Grease must stay in, and mud and hose water out, where a pedal's spindle enters its body. Measure from the shoulder at the bottom of the seal's seat, outward toward the crank.
- Seat in the body: 15.5 mm bore, 4 mm deep, with a groove 16.5 mm across over its first 1.5 mm. A plain bush ends at the shoulder.
- Spindle: ground, plated 12 mm journal as far as 5.5 mm; from there it widens to 13 mm at 7 mm.
- The body turns round the spindle at pedalling speed, about 100 turns a minute, and must spin freely by hand.
- The seal goes in by a push from the crank side, before the spindle, and must not creep out.
- 10,000 a year.

Holding tight in the body and running lightly on the spindle are opposite jobs, so I split the seal along its length. A 2 mm heel holds in the body and clears the spindle. Only its outer 0.5 mm, 15.8 mm across, is squeezed into the 15.5 mm bore, because the groove takes up the first 1.5 mm; this short band seals against the body. A barb at the heel's inner end snaps into the groove and just reaches its floor, without squeeze; its sloping nose lets it in and its steep back holds it.

The other 3 mm is a free skirt only 0.9 mm thick, with about 0.5 mm of room round it inside the seat. It carries four lips with a free bore of 11.65 mm, so they stretch lightly onto the journal instead of being crushed against it. Four in a row give grit several barriers to pass. The whole seal is 5 mm long and stays on the ground part of the spindle.

Nitrile rubber suits grease and water. Compression moulding forms it in one piece, and lips only 0.5 mm high, with small flats, strip off the core.

The model, in CadQuery:

```python
"""Seal. The heel seals in the body and clears the spindle; the lips stand in a thin skirt with room behind it."""

import cadquery as cq

BUSH_BORE = 12
SEAL_OD = 15.5
SEAL_GRIP = 0.3
SEAL_HEEL = 2
SEAL_LIPS, SEAL_LIP_H, SKIRT_L, SKIRT_T = 4, 0.5, 3, 0.9  # the free skirt stretches by 2.5%: about 6 N on the journal
BARB_D, BARB_L = 16.5, 1.5  # groove for the barb that keeps the seal in
JOURNAL_D = BUSH_BORE - 0.05

outer, tip, pitch, end = (SEAL_OD + SEAL_GRIP) / 2, (JOURNAL_D - SEAL_GRIP) / 2, SKIRT_L / SEAL_LIPS, SEAL_HEEL + SKIRT_L
root = tip + SEAL_LIP_H
lips = [(r, SEAL_HEEL + (k + t) * pitch) for k in range(SEAL_LIPS) for r, t in ((root, 0), (tip, 0.4), (tip, 0.75))]
skirt = [(root, end), (root + SKIRT_T, end), (root + SKIRT_T, SEAL_HEEL), (outer, SEAL_HEEL)]
barb = [(outer, BARB_L - 0.1), (BARB_D / 2, BARB_L - 0.1), (BARB_D / 2, BARB_L - 0.4), (SEAL_OD / 2 - 0.1, 0)]

result = (
    cq.Workplane("XZ")
    .polyline([(root + 0.3, 0), *lips, *skirt, *barb])
    .close()
    .revolve(360, (0, 0, 0), (0, 1, 0))
)
```
